- Inner half of a housing that travels along the outside of a litter tray, with two motors and a lifting column inside.
- Datum: its inner face; x runs forward, z up from the ground, depth outward.
- Roller axles, 4 mm, at x 59 and 163, z 39.5; their seats begin 16.8 mm inboard, and the rollers bear 25 mm inboard on a ledge where grains collect.
- Bush for a lift rod, 9 x 4 mm, at x 24.5, z 175.
- The column rises 60 mm. It reaches from x 35 to 122, with its rack at the rear. Its guide groove is 4.4 mm wide at x 46, from z 74 to 174 when down, and must also stop it.
- Motor shafts: x 124, z 48.5 (face at depth 4.2) and x 21.9, z 154.2 (depth 14.6). Their M3 screws: x 99 and 132, z 39.5 and 57.5; x 12.9 and 30.9, z 129.2.
- Bridge screws: x/z 102.5/26.5, 144.5/38.5, 144.5/55.
- Through the inner face: the travel gear's 10 mm hub at x 124, z 27.5; a window 6 x 11 mm for cables and their plugs at x 144.4, z 28.8; a buzzer's sound at x 133, z 103.
- Cover meets it at depth 33; common outline x 3 to 179, z 20 to 177, rear ear to 191.7. Its screws: x 152, z 160, from the inner face; x 35 and 154, depth 27, from beneath.
- Load: a cat standing above one roller puts 120 N on it.
- 30,000 a year.

Rollers, motors, column and lift rod all take their places from this piece, so I mould it in one: an ABS tray with 2.2 mm walls, open toward the cover.

The rollers set the hardest load. Each axle sits in a 10 mm boss that reaches 16.8 mm inboard, with two 1.8 mm gussets, 37.3 mm high at the inner face. 120 N x 25 mm on their 830 mm³ is 3.6 MPa. The axle's seat is the weak spot, so it grips 13.9 mm. The load lies 8.2 mm outside it, and the pressure at its mouth is 120 / (4 x 13.9) x (4 + 6 x 8.2 / 13.9) = 16 MPa. The 7.9 mm that a 22 mm axle reaches would make it 39 MPa; ABS yields at about that, and the axle could work loose and lean. So I ask the axles' designer for 28 mm under the head, 6 mm more. The housing across the tray takes the same axles, and I ask its designer for the same grip. The bosses are cored from behind, so they don't sink. A plough beside each roller pushes grains off the ledge.

A keel 4 mm wide and 40 mm long, from z 134 to 174, guides the column. In a 100 mm groove it leaves exactly 60 mm of stroke, so it is both end stops as well.

The lift rod's bush is pressed in against a shoulder. The motors stand on raised seats, with their screw heads sunk in the inner face. The top is open where the column rises.

The model, in build123d:

```python
"""Near shell. Here y is the height (the brief's z) and z is the depth; x and the origin are the brief's."""

import math
from build123d import *

CUT = Mode.SUBTRACT
SIDES = (-1, 1)
DRAFT = 1.0
WALL = 2.2  # of the shell
THIN = 2.0  # under the cover screw's sunk head; also the depth at which the ploughs begin
CLEAR = 3.3
BOSS = 6.4
WELL, WELL_TUBE = 6.4, 9.8  # a sunk head and the tube round it
PRESS, AXLE_PRESS = 0.08, 0.05  # interference of the lift rod's bush, and of the knurled axles
UNDER = 44.3  # underside of the litter box's floor, which lies over the ploughs
LEDGE_Z = 35
MODULE = 1.5
PINION_TEETH = 16
MOTOR_TEETH = 12
PITCH_R = MODULE * PINION_TEETH / 2
CENTRES = MODULE * (PINION_TEETH + MOTOR_TEETH) / 2
DRIVE_MODULE, DRIVE_TEETH, GEAR_TEETH = 1, 14, 28  # from the travel motor to its shaft
DRIVE_CENTRES = DRIVE_MODULE * (DRIVE_TEETH + GEAR_TEETH) / 2
HUB_D = 10
SHAFT_X = 124
SHAFT_Z = 27.5
SHAFT = (SHAFT_X, SHAFT_Z)
ROLLER_XS = (59, 163)
ROLLER_D = 9
ROLLER_L = 12
AXLE_D = 4
AXLE_GRIP = 13.9  # for an axle 28 long; much less, and a cat's weight crushes the seat's mouth
PLOUGH, PLOUGH_Z, GUSSET_Z = (6.9, 9), (LEDGE_Z + 0.2, UNDER - 1), (27, 66)  # the faces of a plough, from its roller's axis
ROLLER_FLANGE, ROLLER_Z, ROLLER_Y = (13, 1.5), LEDGE_Z + ROLLER_D / 2, 183.2
BRIDGE_SCREWS = [(102.5, 26.5), (144.5, 38.5), (144.5, 55)]  # x and height
DUCT_X, DUCT_Z, DUCT = 144.4, (24.5, 28.8), (6, 11)  # a window that passes a JST PH plug; the second height is this shell's, the first the bridge's
INNER = 200
REAR, HOUSING_Z, HOUSING_TOP, EAR_TOP = 3, 20, 177, 191.7
EAR = [(46, HOUSING_TOP, 12), (33.5, EAR_TOP, 14), (REAR, EAR_TOP, 17), (REAR, HOUSING_Z, 26)]
NEAR = dict(outline=[(179, HOUSING_Z, 16), (179, HOUSING_TOP, 36), *EAR], seam=33, crown=46, front=122, step=84, depth=29.6, cap=137.3, cap_screw=102, detent=93, screws=[(152, 160)], ribs=31)
SHELL_RIBS = (55, 63, 78, 92, 111, 136)  # inside the bottom of each shell
LUG_XS = (35, 154)
LUG_IN = 6
LIFT_ROD = (24.5, 175)
ROD_D = 5
RACK_X = LIFT_ROD[0] + PITCH_R
PLATE_Z = 2.6
ROD_BUSH = (9, 4)  # sintered bush 5 x 9 x 4
KEEL_X, KEEL_Y, KEEL_W = 46, (134, 174), 4  # close to the rack, so that the column can't cock and jam
BUZZER = (133, 103)
MOTOR_HOLES, MOTOR_SCREW_SEAT = [(x, j * 9) for x in (-25, 8) for j in SIDES], 2.4
TRAVEL_MOTOR, TRAVEL_FACE = (SHAFT_X, SHAFT_Z + DRIVE_CENTRES), 4.2
TRAVEL_SCREWS = [(TRAVEL_MOTOR[0] + x, TRAVEL_MOTOR[1] + y) for x, y in MOTOR_HOLES]
LIFT_LEAN = 7  # of the line from the lift rod down to its motor
LIFT_MOTOR = (LIFT_ROD[0] - CENTRES * math.sin(math.radians(LIFT_LEAN)), LIFT_ROD[1] - CENTRES * math.cos(math.radians(LIFT_LEAN)))
LIFT_FACE = 14.6
LIFT_SCREWS = [(LIFT_MOTOR[0] - y, LIFT_MOTOR[1] + x) for x, y in MOTOR_HOLES[:2]]


def tan(degrees):
    return math.tan(math.radians(degrees))


def rect(x0, x1, y0, y1, r=0.0):
    (x0, x1), (y0, y1) = sorted((x0, x1)), sorted((y0, y1))
    return [(x0, y0, r), (x1, y0, r), (x1, y1, r), (x0, y1, r)]


def around(at, length, width, r=0.0):
    return rect(at[0] - length / 2, at[0] + length / 2, at[1] - width / 2, at[1] + width / 2, r)


def outline(corners, inset=0.0, z=0.0, plane=Plane.XY):
    """A sketch through corners (x, y, radius), taken anticlockwise and set in by inset."""
    points, turns = [Vector(x, y, z) for x, y, _ in corners], []
    for k, (point, (_, _, r)) in enumerate(zip(points, corners)):
        u, v = (point - points[k - 1]).normalized(), (points[(k + 1) % len(points)] - point).normalized()
        left, cosine = math.copysign(1, u.cross(v).Z), u.dot(v)
        point += Vector(-u.Y - v.Y, u.X + v.X) * (inset / (1 + cosine))
        r, half = r and max(r - left * inset, 0.2), math.acos(cosine) / 2
        turns.append((point - u * r * math.tan(half), point + (v - u).normalized() * r * (1 / math.cos(half) - 1), point + v * r * math.tan(half), r))
    edges = []
    for k, (start, middle, end, r) in enumerate(turns):
        if (start - turns[k - 1][2]).length > 1e-6:
            edges.append(Edge.make_line(turns[k - 1][2], start))
        if r:
            edges.append(Edge.make_three_point_arc(start, middle, end))
    return Face(Wire(edges)).moved(plane.location)


def prism(corners, z0, z1, draft=DRAFT, inset=0.0, plane=Plane.XY):
    """The outline at z0, drawn to z1 and narrowing by draft on the way."""
    first = outline(corners, inset, z0, plane)
    if not draft:
        return Solid.extrude(first, plane.z_dir * (z1 - z0))
    return Solid.make_loft([first.outer_wire(), outline(corners, inset + abs(z1 - z0) * tan(draft), z1, plane).outer_wire()], ruled=True)


def cone(at, d, z0, z1, draft=0.0, plane=Plane.XY):
    """A round of diameter d at z0, drawn to z1 and narrowing by draft on the way."""
    foot = Plane(plane.from_local_coords((*at, z0)), x_dir=plane.x_dir, z_dir=plane.z_dir * math.copysign(1, z1 - z0))
    return Solid.make_cone(d / 2, d / 2 - abs(z1 - z0) * tan(draft), abs(z1 - z0), foot) if draft else Solid.make_cylinder(d / 2, abs(z1 - z0), foot)


def pad(outlines, z0, z1, draft=DRAFT, mode=Mode.ADD, inset=0.0, plane=Plane.XY):
    """Feature: pads, ribs or pockets on one outline or several."""
    add([prism(c, z0, z1, draft, inset, plane) for c in (outlines if isinstance(outlines[0], list) else [outlines])], mode=mode)


def bosses(places, d, z0, z1, draft=DRAFT, mode=Mode.ADD, plane=Plane.XY):
    """Feature: round bosses."""
    add([cone(at, d, z0, z1, draft, plane) for at in places], mode=mode)


def holes(places, d, z0, z1, draft=0.0, plane=Plane.XY):
    """Feature: round holes from the mouth at z0."""
    bosses(places, d, z0, z1, draft, CUT, plane)


def wells(places, z0, seat):
    """Feature: tubes that sink screw heads from the face at z0 up to seat."""
    bosses(places, WELL_TUBE, seat + THIN, z0 + 1, -0.6)
    holes(places, WELL, seat, z0, -0.6)
    holes(places, CLEAR, seat, seat + THIN)


def rounded(solid, r, axis=Axis.Z, end=-1):
    """The solid with the edges of one end face rounded."""
    return solid.fillet(r, solid.faces().sort_by(axis)[end].edges())


ROLLER_END = ROLLER_Y - ROLLER_L - ROLLER_FLANGE[1] - 0.6


def shell_body(side, inset=0.0, past=0.0):
    return rounded(prism(side["outline"], side["seam"] + past, inset, DRAFT, inset - past * tan(DRAFT)), max(2.5 - inset, 0.6), end=0)


def column_gap(side, z0, z1, play=0.0):
    """Where the column rises through the top of its housing."""
    return prism(rect(RACK_X - MODULE - 0.6 + play, side["front"] + 0.5 - play, 172, 200), z0, z1, -DRAFT if z1 > z0 else DRAFT)


AXLES, AXLE_END = [(x, ROLLER_Z) for x in ROLLER_XS], ROLLER_Y - INNER + AXLE_GRIP
LUG_SEAT, LUG_Y = HOUSING_Z + 0.3, HOUSING_Z + WALL + 0.25


def lug_places(side):
    """x and depth of the screws in a housing's underside."""
    return [(x, side["seam"] - LUG_IN) for x in LUG_XS]


def lug_way(at, start=0):
    """A spot face and a hole in the shell's underside."""
    return cone(at, WELL - 0.4, -start, -LUG_SEAT, plane=Plane.XZ).fuse(cone(at, CLEAR, -LUG_SEAT, -LUG_Y, plane=Plane.XZ))


side = NEAR

seam = side["seam"]
with BuildPart() as part:
    add(shell_body(side))
    add(shell_body(side, WALL, 1), mode=CUT)
    pad(side["outline"], seam, seam - 2, mode=CUT, inset=1.1)  # rebate for the cover's lip
    add(column_gap(side, WALL, seam + 1), mode=CUT)
    pad(rect(KEEL_X - KEEL_W / 2, KEEL_X + KEEL_W / 2, *KEEL_Y, 1.5), WALL, PLATE_Z + 4.7, 0.6)  # guides and stops the column
    wells(side["screws"], 0, seam - 8)
    bosses(AXLES, 10, 0, ROLLER_Y - INNER)
    reach = ROLLER_Y - INNER + 0.3
    slope = prism([(GUSSET_Z[0], 1, 0), (ROLLER_Z - 4, reach, 0), (ROLLER_Z + 6, reach, 0), (GUSSET_Z[1], 1, 0)], 0, INNER, 0, plane=Plane.YZ)
    add([prism(rect(x + i * 3.9 - 0.9, x + i * 3.9 + 0.9, GUSSET_Z[0] - 1, GUSSET_Z[1] + 1), 1, reach - 1, 0.6) & slope for x in ROLLER_XS for i in SIDES])  # gussets
    for x, i in zip(ROLLER_XS, SIDES):  # a plough runs before each roller and pushes grains off the ledge
        pad(rect(x + i * PLOUGH[0], x + i * PLOUGH[1], *PLOUGH_Z), THIN, ROLLER_END + 0.3 - INNER, 0.55)
        pad(rect(x + i * 4, x + i * (PLOUGH[0] + 1), ROLLER_Z - 0.9, ROLLER_Z + 0.9), THIN, reach, 0.6)
    pad([rect(x - 0.7, x + 0.7, HOUSING_Z + 1.5, side["ribs"]) for x in SHELL_RIBS], WALL, 13, 0.6)
    add([lug_way(at) for at in lug_places(side)], mode=CUT)
    holes(AXLES, AXLE_D + 1, WALL + 1, AXLE_END, DRAFT)
    holes(AXLES, AXLE_D - AXLE_PRESS, ROLLER_Y - INNER, AXLE_END)
    holes(AXLES, AXLE_D + 0.8, ROLLER_Y - INNER, ROLLER_Y - INNER + 0.5, 45)
    bosses([LIFT_ROD], ROD_BUSH[0] + 4, WALL, ROD_BUSH[1])
    bosses([LIFT_ROD], ROD_BUSH[0] + 3, 0, -1.2)  # the bush's shoulder
    holes([LIFT_ROD], ROD_D + 0.6, 0, -1.2)
    holes([LIFT_ROD], ROD_BUSH[0] - PRESS, 0, ROD_BUSH[1])
    holes([LIFT_ROD], ROD_BUSH[0] + 0.8, ROD_BUSH[1], ROD_BUSH[1] - 0.5, 45)
    holes(BRIDGE_SCREWS, CLEAR, 0, WALL)
    if side is NEAR:  # seats of the two motors
        bosses(TRAVEL_SCREWS + LIFT_SCREWS, WELL_TUBE - 0.6, WALL, TRAVEL_FACE)
        bosses(LIFT_SCREWS, BOSS + 0.4, LIFT_FACE, TRAVEL_FACE, -DRAFT)
        pad([around((x, y - 8), 1.6, 12) for x, y in LIFT_SCREWS], WALL, LIFT_FACE - 0.3)
        pad(rect(REAR + WALL - 0.4, LIFT_MOTOR[0] - 12.5, LIFT_MOTOR[1] + 3, LIFT_MOTOR[1] + 4.6), WALL, LIFT_FACE)
        holes(TRAVEL_SCREWS + LIFT_SCREWS, WELL - 0.4, 0, MOTOR_SCREW_SEAT)
        holes(TRAVEL_SCREWS + LIFT_SCREWS, 3.3, MOTOR_SCREW_SEAT, LIFT_FACE, -0.6)
        holes([TRAVEL_MOTOR], 11, 0, WALL)
        bosses([SHAFT], HUB_D + 4, WALL, TRAVEL_FACE - 0.3)
        holes([SHAFT], HUB_D + 1.4, 0, TRAVEL_FACE)  # clears the travel gear's hub
        pad([around((BUZZER[0] + 4 * k, BUZZER[1]), 2, 16, 0.9) for k in range(-2, 3)], 0, WALL, 0, CUT)  # lets the buzzer's sound out
        pad(around((DUCT_X, DUCT_Z[1]), *DUCT, 1), 0, WALL, 0, CUT)
    else:
        mirror(about=Plane.XY, mode=Mode.REPLACE)

result = part.part
```
